The lower mainmast of a ship-shaped weather vane stands on the turning axis and carries crow's nest, topmast and two yards. All heights are from its foot.

- Foot: a shoulder with a spigot 20.75 mm in diameter and 50 mm long.
- Head: a cap whose shoulder sits at 705 mm, with a spigot of the same diameter reaching 25 mm down.
- Eyes with 8 mm shanks go right through: one athwartships at 358.7 mm, one fore and aft at 643 mm.
- A 6 mm pin for the shrouds goes through athwartships at 667 mm.

In a storm, nest, topmast and pennant push sideways with about 50 N, 0.94 m above the foot, and 1,500 Pa presses on the mast itself. The yard in the lower eye levers on the mast with about 10 Nm. Moisture that condenses inside must get out. Weight aloft should be low, since people lift the ship by hand. 20 a year.

Two spigots call for a tube. Brass tube of 25 × 2 mm comes from stock, fits them with 0.25 mm for solder and weighs 0.9 kg; a solid rod would weigh 3 kg. It is sawn to 705 mm and drilled in a jig.

The storm bends the foot with at most 50 × 0.94 + 26 × 0.35 + 10 = 66 Nm. The tube's section modulus is 770 mm³, so the stress is 86 MPa, with no help counted from the shrouds. At the lower eye, where the hole takes metal from the most loaded sides, it is about 90 MPa. Brass is taken at 250 MPa.

The holes are 0.1 mm larger than the shanks and the pin, a close gap for solder. A 3 mm vent opens aft at 52 mm, just above the lower spigot, where water would collect.

The model, in CadQuery:

```python
"""Mainmast."""

from math import radians, tan
import cadquery as cq

FIT = 0.1
MAST_STEP = 50
PLUG_TOP = 297
MAIN_D, MAIN_WALL, NEST_Z = 25, 2, 1008
VENT_D = 3
VENT_AT = MAST_STEP + 2
CAP_T = 6
MIZZEN = ((-265, 320), -10, 786, 14)
EYE_SHANK = 8
SHROUD_PIN, SHROUD_PIN_Z = (6, 36), 964  # the ladders hang on it
MAIN_YARD = (8, 700, 940)
LATEEN_YARD = (8, 892, 627)
LATEEN_SLOPE = 37


def on(spar, along=0):
    """The place on a mast or spar, so far from its heel."""
    (x, z), rake = spar[:2]
    return cq.Location((x, 0, z), (0, rake, 0)) * cq.Location((0, 0, along))


def rod(d, length, wall=0, holes=()):
    """Sawn rod or tube along z; holes across y: the diameter of what goes in, and the height."""
    p = cq.Workplane("XY").circle(d / 2)
    if wall:
        p = p.circle(d / 2 - wall)
    p = p.extrude(length)
    for size, height in holes:
        p = p.cut(
            cq.Workplane("XZ", origin=(0, 0, height))
            .circle((size + FIT) / 2)
            .extrude(d, both=True)
        )
    return p


SLING_X, _, SLING_Z = on(MIZZEN, LATEEN_YARD[2]).toTuple()[0]
TACK_Z = SLING_Z + SLING_X * tan(radians(LATEEN_SLOPE))  # where the lateen yard's foot lies in its eye on the mainmast

yard_hole = (
    cq.Workplane("YZ", origin=(0, 0, MAIN_YARD[2] - PLUG_TOP))
    .circle((EYE_SHANK + FIT) / 2)
    .extrude(MAIN_D, both=True)
)
vent = cq.Workplane("YZ", origin=(0, 0, VENT_AT)).circle(VENT_D / 2).extrude(-MAIN_D)

result = (
    rod(
        MAIN_D,
        NEST_Z - CAP_T - PLUG_TOP,
        MAIN_WALL,
        [(SHROUD_PIN[0], SHROUD_PIN_Z - PLUG_TOP), (EYE_SHANK, TACK_Z - PLUG_TOP)],
    )
    .cut(yard_hole)
    .cut(vent)
)
```
